A winch's pawl must stay wherever the thumb leaves it, engaged or released, and this part does that. Take the pawl's pivot as centre. The engaged pawl has a 4.5 mm eye at 18 mm and 134°; the fixed cheek has a 1.5 mm hole at 10 mm and 162°. The pawl turns through 57°, which carries its eye past the hole's direction. Along the pivot, the pawl fills 0 to 5 mm and the cheek 13.5 to 16.5 mm, with a 12 mm shoulder round the pivot between them. The pawl's weight needs about 5 Nmm, and friction and dirt call for several times that. Splashed and never serviced; 50,000 a year.

The two eyes are closest when the pawl has turned 28°. A spring that pushes them apart therefore turns the pawl one way before that point and the other way after it.

I use a small torsion coil of 1 mm stainless 301, which needs no plating: 4.4 turns on a 4 mm mean radius, in the 8.5 mm between pawl and cheek and clear of the shoulder. Its rate is about 82 Nmm per radian. Wound 45° when the pawl is engaged, it pushes with some 10.5 N on an 8 mm arm, nominally about 85 Nmm. Its ends can tilt in their eyes, which may halve that; this is to be tested. At the closest point it is wound about 65°, near 950 MPa in plain bending.

One end passes through the pawl and turns into a 12 mm tail along its far face, so it cannot slip out. The other is a straight stub that reaches 1 mm beyond the cheek. The bends have a 2 mm radius.

The model, in CadQuery:

```python
"""Pawl spring."""

from math import cos, radians, sin
import cadquery as cq

WIDTH = 89
OUTER = WIDTH / 2
PIVOT = (16.5, 18.5)
PAWL_X = 28
WIRE, WIRE_BEND_R, SPRING_TAIL, TAIL_TURN, TAIL_PLAY = 1, 2, 12, -40, 0.3  # the tail runs down the pawl's face to its underside
PAWL_EYE_D, PAWL_EYE_R, PAWL_EYE_TURN = 4.5, 18, 134  # wide enough to hook the finished tail through
FRAME_EYE_D, FRAME_EYE_R, DEAD_CENTRE = 1.5, 10, 28
COIL_R = 4
COILS = 4
COIL_PITCH = 1.05
LEG_ANGLE = 72
SPRING_X = 35.3


def polar(r, angle, about=(0, 0)):
    return cq.Vector(about) + cq.Vector(r * cos(radians(angle)), r * sin(radians(angle)), 0)


PAWL_EYE = polar(PAWL_EYE_R, PAWL_EYE_TURN, PIVOT)
FRAME_EYE = polar(FRAME_EYE_R, PAWL_EYE_TURN + DEAD_CENTRE, PIVOT)
PUSH = (PAWL_EYE - FRAME_EYE).normalized()
PAWL_END, FRAME_END = PAWL_EYE + PUSH * ((PAWL_EYE_D - WIRE) / 2), FRAME_EYE - PUSH * ((FRAME_EYE_D - WIRE) / 2)
SPAN = FRAME_END - PAWL_END
COIL_TURN = 360 * COILS + 2 * LEG_ANGLE
COIL_RISE = COIL_PITCH * COIL_TURN / 360
LEG = (SPAN.Length / 2 - COIL_R * sin(radians(LEG_ANGLE))) / cos(radians(LEG_ANGLE))
TAIL_X, STUB_X = PAWL_X - TAIL_PLAY - WIRE / 2, OUTER + 1


def spring_path():
    """The spring as fitted, wound 45° with the pawl engaged; its free shape is 45° less wound.

    The end in the pawl is the origin, x points to the end in the cheek, and z runs along the pivot.
    The pawl's far face, the brief's 0 along the pivot, is at z = PAWL_X.
    """
    face, low, high, eye = cq.Vector(0, 0, TAIL_X), cq.Vector(0, 0, SPRING_X), cq.Vector(0, 0, SPRING_X + COIL_RISE), cq.Vector(SPAN.Length, 0, 0)
    centre = polar(COIL_R, LEG_ANGLE - 90, polar(LEG, LEG_ANGLE)) + low
    helix = cq.Wire.makeHelix(COIL_PITCH, COIL_RISE, COIL_R, lefthand=True)
    coil = helix.moved(cq.Location(centre, cq.Vector(0, 0, 1), LEG_ANGLE + 90)).Edges()[0]

    hook_end = polar(LEG / 2, LEG_ANGLE) + low
    hook = cq.Wire.makePolygon([polar(SPRING_TAIL, TAIL_TURN) + face, face, low, hook_end]).fillet(WIRE_BEND_R)
    stub_start = polar(LEG / 2, 180 - LEG_ANGLE, eye) + high
    stub = cq.Wire.makePolygon([stub_start, eye + high, eye + cq.Vector(0, 0, STUB_X)]).fillet(WIRE_BEND_R)

    # the coil and its run-in and run-out are one smooth curve
    run_in = cq.Edge.makeSpline([hook_end, coil.startPoint()], tangents=[polar(1, LEG_ANGLE), coil.tangentAt(0)])
    run_out = cq.Edge.makeSpline([coil.endPoint(), stub_start], tangents=[coil.tangentAt(1), polar(1, -LEG_ANGLE)])
    winding = run_in.fuse(coil).clean().fuse(run_out).clean()
    return cq.Wire.assembleEdges(hook.Edges() + winding.Edges() + stub.Edges())


path = spring_path()
tail_end = polar(SPRING_TAIL, TAIL_TURN) + cq.Vector(0, 0, TAIL_X)
spring = (
    cq.Workplane(cq.Plane(origin=tail_end, normal=polar(-1, TAIL_TURN)))
    .circle(WIRE / 2)
    .sweep(path, transition="transformed")
)

result = spring
```
